A flat glass lid closes the round vacuum chamber of a laboratory concentrator, and this part seals between them. It must also stop spills from running down the gap between chamber and cabinet.

Datum: the top of the chamber's rim, and the chamber's axis. The rim is a plain ring from radius 152.5 to 161 mm. Under vacuum the glass comes to rest 4 mm above it; the glass is bare out to radius 165.5 mm. The cabinet's deck lies 7 mm below the rim, and its opening has a radius of 163.5 mm.

Before pumping, only the lid's weight presses. At 2 mbar the air adds 7.9 kN. The seal must stay on the chamber when the lid opens, and come off for cleaning. It meets dilute hydrochloric, acetic and trifluoroacetic acid, ammonia and 70% ethanol, at up to 100 °C. One per machine, 1,000 a year.

EPDM stands dilute acids, ammonia, alcohol and 100 °C, so the gasket is pressed from it in one piece. The mould parts at the inner and outer edges, which keeps flash off the sealing face.

Its section is a channel that sits over the rim. The channel is 7.5 mm wide on a rim of 8.5 mm, so it grips by 0.5 mm on each side. It needs no glue, stays put when the lid opens, and pulls off for cleaning.

The crest stands 4.6 mm above the rim, and the glass presses it down by 0.6 mm. At its top it is only 2.5 mm wide, so the lid's weight alone makes a first seal and pumping can start. Its flanks slope out to 12.5 mm, so the contact widens as the air's load comes on.

Outside, a lip slopes down across the gap to radius 170 mm. It is moulded 0.5 mm lower than the deck, so it presses on it all round and sheds spills past the opening.

The part in OpenSCAD (millimetres):

```openscad
// Lid gasket. A channel that is drawn closer than the rim it grips; its lip presses on the deck all round, and sheds spills past the well.
// The z axis is the chamber's axis; z = 0 is the bench under the machine, and the top of the chamber's rim is at z = 253.

$fn = 360;

TOP = 246;
WELL_R = 163.5;  // opening for the chamber
BORE_R = 152.5;
RIM_R = 161;
RIM_Z = 253;
GASKET_SQUEEZE = 0.6;  // the lid stands as vacuum pulls it down; at rest it is higher by the squeeze
GASKET_GRIP = 0.5;
LID_R = 175;
GLASS_Z = 257;

GASKET_SECTION = [
    [BORE_R + GASKET_GRIP, RIM_Z],
    [BORE_R + GASKET_GRIP, RIM_Z - 5],
    [BORE_R - 1.8, RIM_Z - 5],
    [BORE_R - 2, GLASS_Z - 2],
    [BORE_R + 3, GLASS_Z + GASKET_SQUEEZE],
    [RIM_R - 3, GLASS_Z + GASKET_SQUEEZE],
    [RIM_R + 2, GLASS_Z - 2],
    [RIM_R + 2.5, TOP + 4],
    [LID_R - 5, TOP + 1],
    [LID_R - 5, TOP - GASKET_GRIP],
    [LID_R - 6.5, TOP - GASKET_GRIP],
    [WELL_R, TOP + 1.5],
    [RIM_R - GASKET_GRIP, TOP + 1.5],
    [RIM_R - GASKET_GRIP, RIM_Z]
];

module gasket() {
    rotate_extrude()
        polygon(GASKET_SECTION);
}

gasket();
```
